- Gives a prosthetic foot its outer shape, so that an ordinary shoe fits and stays on.
- Shoe: right running shoe, size 41, with room for a foot about 265 mm long and 86 mm wide.
- Inside are two carbon springs. Datum: centre of the upright spring, and the height of the heel spring's underside at its tip.
- Toe end: 175 mm ahead, underside 0.5 mm above the datum, 40 mm wide, 8 mm thick, corner radius 13, rising 19 degrees.
- Heel end: 43 mm behind, 36 mm wide, 2.5 mm thick, corner radius 10, about level.
- Between the two ends the springs dip to 16 mm below the datum, about 115 mm ahead.
- A connector hangs down to 164 mm above the datum; stay well below it.
- Under load the ball gives about 13 mm and the heel 11. The shell must follow, and must keep the spring ends in place.
- It comes off for inspection. Rain gets in and must get out.
- 300 a year.

The springs are nearly 220 mm from toe to heel and have to go in through an ankle opening of about 80 mm, so the shell must stretch a long way and recover. EPDM rubber does that and stands weather. It is moulded round a last.

The wall is 2.6 mm, thin enough to follow the springs. Outside, the shell is 261 mm long and 84 mm wide, to fill the shoe. The rim lies 88 mm above the datum, far below the connector.

At toe and heel the rubber forms pockets, 9 mm deep with 3 mm walls, shaped to the springs' rounded ends. They hold both ends in place without glue, so the shell can be pulled off. A 6 mm hole at the sole's lowest point drains water. It slants by 38 degrees, the way the last draws, so the mould needs no side core for it.

The model, in build123d:

```python
"""Foot shell, in millimetres: x to the rear, z up. The origin is up at the knee; the brief's datum lies at x = 14, z = -421.9."""

import math
from functools import cache
from build123d import *

UP = (0, 0, 1)


def polar(centre, radius, angle):
    return centre[0] + radius * math.cos(math.radians(angle)), centre[1] + radius * math.sin(math.radians(angle))


BLADE_X, BLADE_TOP, BLADE_THICK, BLADE_WIDTH = 10, -214, 8, 40
BLADE_RUNS = [136.5, (64, -72), 48, (68, -37), 37]  # straights, and bends as (inner radius, angle)
HEEL_RUNS, HEEL_THICK, HEEL_TIP, HEEL_WIDTH, HEEL_LAP = [36, (50, -17), 75], 6, 2.5, 36, 39
TOE_CORNER = 13
HEEL_CORNER = 10
SHELL_WALL, SHELL_RIM, POCKET_DEPTH, POCKET_WALL = 2.6, -334, 9, 3  # pockets for the toe and the heel
DRAIN_AT, DRAIN_D, LAST_DRAW = (-88, 0, -442), 6, 38  # at the sole's lowest point, slanted the way the mould's last draws
FOOT_ROWS = [
    (-187, -403, -187, -410, 8, 2.2, 2.5), (-182, -399, -182, -417, 20, 2.3, 3), (-168, -396, -168, -424, 31, 2.4, 4), (-145, -396, -145, -433, 38, 2.4, 4.5),
    (-120, -390, -118, -441, 42, 2.3, 5), (-95, -379, -88, -444, 42, 2.2, 5), (-72, -368, -50, -441, 38, 2.2, 5), (-55, -359, -5, -435, 35, 2.2, 5),
    (-45, -352, 35, -431, 34, 2.2, 5), (-40, -348, 66, -423, 33, 2.2, 4.5), (-37, -345, 74, -402, 32, 2.3, 3.5), (-34, -341, 64, -372, 31, 2.4, 3),
    (-31, -334, 52, -336, 30, 2.5, 2.8), (-28, -312, 49, -312, 29, 2.5, 2.8)]  # inside the shoe


def corners(points):
    """A closed outline as (start, middle, end) for each corner; the three are one point where it is sharp."""
    found = []
    for before, here, after in zip(points[-1:] + points[:-1], points, points[1:] + points[:1]):
        tip, radius = Vector(*here[:2]), here[2] if len(here) > 2 else 0
        back, on = (Vector(*before[:2]) - tip).normalized(), (Vector(*after[:2]) - tip).normalized()
        half = math.radians(back.get_angle(on)) / 2
        found.append((tip + back * (radius / math.tan(half)), tip + (back + on).normalized() * (radius / math.sin(half) - radius),
                      tip + on * (radius / math.tan(half))))
    return found


def outline(points, plane=Plane.XZ):
    """A sketch of straights and corner radii."""
    bends = corners(points)
    with BuildSketch(plane) as sketch:
        with BuildLine():
            for (start, middle, end), following in zip(bends, bends[1:] + bends[:1]):
                if (end - start).length > 1e-6:
                    ThreePointArc(start, middle, end)
                if (following[0] - end).length > 1e-6:
                    Line(end, following[0])
        make_face()
    return sketch.sketch


def blend(rows, place):
    """The row at a place between the given ones, on a curve that passes through them and never overshoots."""
    k = min(int(place), len(rows) - 2)
    t, steps = place - k, [max(math.dist(a[:2], b[:2]), math.dist(a[2:4], b[2:4]), abs(b[4] - a[4])) for a, b in zip(rows, rows[1:])]
    rate = lambda i, c: (rows[i + 1][c] - rows[i][c]) / steps[i]
    mean = lambda p, q: 2 * p * q / (p + q) if p * q > 0 else 0
    slope = lambda i, c: mean(rate(max(i - 1, 0), c), rate(min(i, len(steps) - 1), c)) * steps[k]
    return [(1 + 2 * t) * (1 - t) ** 2 * rows[k][c] + t * (1 - t) ** 2 * slope(k, c) + t * t * (3 - 2 * t) * rows[k + 1][c] + t * t * (t - 1) * slope(k + 1, c)
            for c in range(7)]


def inset(rows, place, wall):
    """That row, a wall's thickness further in."""
    row, before, after = blend(rows, place), blend(rows, max(place - 0.2, 0)), blend(rows, min(place + 0.2, len(rows) - 1))
    chord, runs = Vector(row[2] - row[0], row[3] - row[1]), [Vector(after[c] - before[c], after[c + 1] - before[c + 1]) for c in (0, 2)]
    for c, run, inward in zip((0, 2), runs, (chord, -chord)):
        normal = Vector(-run.Y, run.X).normalized()
        normal *= math.copysign(wall, wall * normal.dot(inward))
        row[c], row[c + 1] = row[c] + normal.X, row[c + 1] + normal.Y
    row[4] -= wall * math.hypot(1, 2 * (after[4] - before[4]) / (runs[0] + runs[1]).length)
    return row


def on_row(row, angle):
    """A point of a row's outline, at an angle from its first point."""
    c, s = math.cos(math.radians(angle)), math.sin(math.radians(angle))
    fullness = row[5] if c > 0 else row[6]
    reach = (abs(c) ** fullness + abs(s) ** fullness) ** (-1 / fullness)
    return Vector((row[0] + row[2] + (row[0] - row[2]) * c * reach) / 2, row[4] * s * reach, (row[1] + row[3] + (row[1] - row[3]) * c * reach) / 2)


def skin(rows, wall=0.0, start=0.0):
    """A smooth solid through the rows, or the room inside its wall."""
    count = 3 * len(rows)
    places = [start + (len(rows) - 1 - start) * k / count for k in range(count + 1)]
    laid = [inset(rows, place, wall) if wall else blend(rows, place) for place in places]
    side = Face.make_surface_from_array_of_points([[on_row(row, 165 + 7.5 * k) for k in range(49)] for row in laid], tol=0.1, min_deg=3)
    ends = [Face(Wire([edge])) for edge in side.edges() if (edge @ 0 - edge @ 1).length < 1e-4]
    return Solid(Shell([side, *ends])).fix()


@cache
def foot_form():
    return skin(FOOT_ROWS)


def stations(runs, thick):
    """A strip that starts along +x and lies above z = 0: the point (x, z) of its underside and its heading after each straight or bend."""
    found = [((0, 0), 0)]
    for run in runs:
        point, heading = found[-1]
        if isinstance(run, tuple):
            radius = run[0] + thick if run[1] > 0 else -run[0]
            found.append((polar(polar(point, radius, heading + 90), radius, heading + run[1] - 90), heading + run[1]))
        else:
            found.append((polar(point, run, heading), heading))
    return found


def on_strip(runs, thick, station):
    (x, z), heading = stations(runs, thick)[station]
    return Pos(x, 0, z) * Rot(0, -heading, 0)


BLADE_PLACE = Pos(BLADE_X, 0, BLADE_TOP) * Rot(0, 90, 0)
HEEL_PLACE = BLADE_PLACE * on_strip(BLADE_RUNS, BLADE_THICK, 2) * Pos(HEEL_LAP, 0, BLADE_THICK + HEEL_THICK) * Rot(0, 180, 0)


@cache
def foot_room():
    """The inside of the shell, with a pocket that holds the end of each blade."""
    with BuildPart() as room:
        add(skin(FOOT_ROWS, SHELL_WALL, start=0.8))
        for end, thick, width, corner in ((BLADE_PLACE * on_strip(BLADE_RUNS, BLADE_THICK, -1), BLADE_THICK, BLADE_WIDTH, TOE_CORNER),
                                          (HEEL_PLACE * on_strip(HEEL_RUNS, HEEL_THICK, -1), math.ceil(HEEL_TIP), HEEL_WIDTH, HEEL_CORNER)):
            for wall, start, mode in ((POCKET_WALL, -POCKET_DEPTH, Mode.SUBTRACT), (0, -POCKET_DEPTH - corner / 2, Mode.ADD)):
                half = width / 2 + wall
                plan = outline([(start - corner, -half), (wall, -half, corner + wall), (wall, half, corner + wall), (start - corner, half)],
                               Plane.XY.offset(-wall))
                add(end * extrude(plan, thick + 2 * wall, dir=UP, mode=Mode.PRIVATE).split(Plane.YZ.offset(start), Keep.TOP), mode=mode)
    return room.part


def drain_pin():
    with BuildPart() as pin:
        with Locations(DRAIN_AT):
            Cylinder(DRAIN_D / 2, 3 * DRAIN_D, rotation=(0, LAST_DRAW, 0))
    return pin.part


with BuildPart() as shell:
    add(foot_form())
    split(bisect_by=Plane.XY.offset(SHELL_RIM), keep=Keep.BOTTOM)
    add([foot_room(), drain_pin()], mode=Mode.SUBTRACT)

result = shell.part
```
